A synthesis machine heats a glass vial in a metal well. You design the well; 100 a year.

Vial: 24 mm across, 45 mm high, dropped in and lifted out by hand. It holds 5 mL, to go from 20 to 95 °C in under 5 minutes. Top setting 220 °C.

Heights are from the well's underside, angles about its axis.
- The well stands in a plastic jacket of 46 mm bore. The jacket's roof is at 40, with a 31 mm mouth up to 46. Cooling air must pass round the well.
- From below, three M3 screws hold it on spacers, at radius 16.3 and 30°, 120° and 270°.
- Also from below: two 24 V, 50 W cartridges, 6 × 30 mm, which must not fall out; an M4 × 10 temperature sensor; a thermal cut-out with two M3 screws 24 mm apart, on the line at 60°.

Acid may be spilled in the well.

Heat must reach the glass quickly and evenly, so the well is aluminium, turned from bar and nickel-plated against acid. It weighs about 95 g. With vial, fittings and 5 mL of liquid it stores some 124 J/K, so 100 W lifts it by 75 K in 93 s before losses.

The bore is 24.3 mm, 0.15 mm clear of the glass all round, and 34 mm deep over a 9 mm floor. The vial's top stands at 54, 8 mm above the jacket's mouth, to be gripped.

At 41 mm outside, the heaters fit in the wall at radius 16.3, with 1.15 mm of metal to the vial and 1.2 mm outside. They sit at 10° and 170°. Beside each is an M4 thread 22° away, whose flanged screw laps 1.5 mm over the heater's end. The sensor's thread is at 90°, midway between the heaters.

The top steps in to 29 mm and rises into the jacket's mouth with a 1 mm gap, where the cooling air leaves.

The part in CadQuery (millimetres):

```python
"""Heater well."""

from math import cos, radians, sin
import cadquery as cq

PITCH = {2.5: 0.45, 3: 0.5, 4: 0.7, 5: 0.8, 6: 1, 8: 1.25}
LEAD_IN = 0.4
WELL_POST_ANGLES = (30, 120, 270)
WELL_D = 41
WELL_BORE = 24.3
WELL_FLOOR = 9
WELL_H = 38
WELL_RIM = 43
WELL_RIM_D = 29
WELL_RING, HEATER_D, HEATER_L, HEATER_ANGLES, PROBE_ANGLE = 16.3, 6, 30, (10, 170), 90
HEATER_STOP_OFF = 22  # a screw so many degrees beside each heater, whose flange laps over the heater's end
HEATER_STOP_ANGLES = (HEATER_ANGLES[0] - HEATER_STOP_OFF, HEATER_ANGLES[1] + HEATER_STOP_OFF)
CUTOUT_PITCH = 24
CUTOUT_ANGLE = 60


def polar(r, angles):
    return [(r * cos(radians(a)), r * sin(radians(a))) for a in angles]


def drill(body, points, d, depth):
    """Holes into the underside."""
    return body.cut(cq.Workplane("XY").pushPoints(points).circle(d / 2).extrude(depth))


def tap(body, points, d, depth):
    """Blind threads, with the tap drill's run-out under them."""
    pitch = PITCH[d]
    body = drill(body, points, d, depth)
    return drill(body, points, round(d - pitch, 1), depth + 2 * pitch)


# Half the section, as (radius, z), with the bore and its lead-in
HEATER_WELL = [
    (0, 0),
    (WELL_D / 2, 0),
    (WELL_D / 2, WELL_H),
    (WELL_RIM_D / 2, WELL_H),
    (WELL_RIM_D / 2, WELL_RIM - LEAD_IN),
    (WELL_RIM_D / 2 - LEAD_IN, WELL_RIM),
    (WELL_BORE / 2 + LEAD_IN, WELL_RIM),
    (WELL_BORE / 2, WELL_RIM - LEAD_IN),
    (WELL_BORE / 2, WELL_FLOOR),
    (0, WELL_FLOOR),
]

part = cq.Workplane("XZ").polyline(HEATER_WELL).close().revolve(360, (0, 0), (0, 1))
part = drill(part, polar(WELL_RING, HEATER_ANGLES), HEATER_D, HEATER_L + 1)
part = tap(part, polar(WELL_RING, WELL_POST_ANGLES), 3, 6.5)
part = tap(part, polar(CUTOUT_PITCH / 2, (CUTOUT_ANGLE, CUTOUT_ANGLE + 180)), 3, 5.5)
part = tap(part, polar(WELL_RING, (PROBE_ANGLE, *HEATER_STOP_ANGLES)), 4, 11.5)

result = part
```
